- Closes a small robot's rear, carries two signal lamps and their wiring, and holds a pattern plate, 110 x 49 x 3 mm and 19 g, behind it.
- Datum: midway between the lamps; x to the left as seen from behind, y up, mm.
- Lamps: 8 mm LEDs, four leads at 1.5 pitch, at x ±59.5.
- Two chassis bars take M3 screws at (±56.5, 13.5) and (±56.5, -13.5).
- Plate standoffs with M2.5 studs at (±25, 5) and (±25, -7).
- One cable socket on the inner face at (-48, 4).
- Load: a hand pushing the plate forward with 10 N, at either end.
- Dry rooms; 2,000 a year.

A circuit board can wire the lamps and carry the plate at once, so I make this one of 1.6 mm FR4 and screw it straight to the chassis bars.

It is 130 mm long, 133 over the lamps' ears, and 37 high, from y -19 to 18, which leaves 2.9 mm of board above the upper screw holes and 3.9 below the lower ones. Ears of 7 mm radius surround the lamps. The top edge dips by 3 mm over the middle 80 mm.

A 10 N push on the plate's end, 55 mm out, puts 10 x 111.5 / 113 = 9.9 N on the near screws, 31.5 mm outside the standoffs. That bends the board with 311 N mm. At the standoffs 34 mm of height is left, less two 2.7 mm holes, so the stress is about 26 MPa, far below what FR4 bears. The screw holes are 3.2 mm. The socket has no holes, so the outer face stays plain there.

CAD program (CadQuery, mm):

```python
"""Rear bumper."""

import cadquery as cq

WHEEL_D = 64
AXLE_Z = WHEEL_D / 2
CASE_H = 22
SHEET, DECK_GAP = 3, 30
LOWER_Z = AXLE_Z + CASE_H / 2
UPPER_Z = LOWER_Z + SHEET + DECK_GAP
TOP_Z = UPPER_Z + SHEET
BOARD_T, BUMPER_L, BUMPER_R = 1.6, 130, 3
LAMP_Z = 61
LAMP_X = 59.5
LAMP_PITCH = 1.5
LAMP_HOLE = 0.9
EAR_R = 7
REAR_H, REAR_DIP, REAR_DIP_W = 37, 3, 80
BRACER_SCREW_X = 56.5
PLATE_Z = 60
PLATE_SCREWS = [(x, y) for y in (6, -6) for x in (-25, 25)]


def both(x, *rest):
    """A point and its twin on the other side."""
    return [(-x, *rest), (x, *rest)]


def pin_row(ways, pitch, x=0, y=0):
    return [(x + (k - (ways - 1) / 2) * pitch, y) for k in range(ways)]


REAR_LAMPS = both(LAMP_X, 0)
BRACER_ZS = (LOWER_Z + SHEET, UPPER_Z - SHEET)
REAR_SCREWS = [p for z in BRACER_ZS for p in both(BRACER_SCREW_X, z + SHEET / 2 - LAMP_Z)]
REAR_STUDS = [(x, y + PLATE_Z - LAMP_Z) for x, y in PLATE_SCREWS]


def bumper_blank(low, high):
    """A strip with an ear round each end lamp; y = 0 runs through the lamps."""
    ears = cq.Workplane("XY").pushPoints(REAR_LAMPS).circle(EAR_R).extrude(BOARD_T)
    return (
        cq.Workplane("XY")
        .center(0, (low + high) / 2)
        .rect(BUMPER_L, high - low)
        .extrude(BOARD_T)
        .edges("|Z")
        .fillet(BUMPER_R)
        .union(ears)
        .edges("|Z")
        .filter(lambda e: abs(e.Center().x) > BUMPER_L / 2 - 0.1 and 1 < abs(e.Center().y) < EAR_R)
        .fillet(1.5)
    )


high = TOP_Z - LAMP_Z
dip = [(REAR_DIP_W / 2 - 1, high - REAR_DIP), (REAR_DIP_W / 2 + 2, high)]
dip_cutter = (
    cq.Workplane("XY")
    .polyline(dip + [(-x, y) for x, y in reversed(dip)])
    .close()
    .extrude(BOARD_T)
)
board = (
    bumper_blank(high - REAR_H, high)
    .cut(dip_cutter)
    .edges("|Z")
    .filter(lambda e: abs(e.Center().x) < REAR_DIP_W / 2 + 3)
    .fillet(2)
)

result = (
    board.faces(">Z")
    .workplane(origin=(0, 0, 0))
    .pushPoints(REAR_SCREWS)
    .hole(2 * 1.6)
    .pushPoints(REAR_STUDS)
    .hole(2 * 1.35)
    .pushPoints([p for x, y in REAR_LAMPS for p in pin_row(4, LAMP_PITCH, x, y)])
    .hole(LAMP_HOLE)
)
```
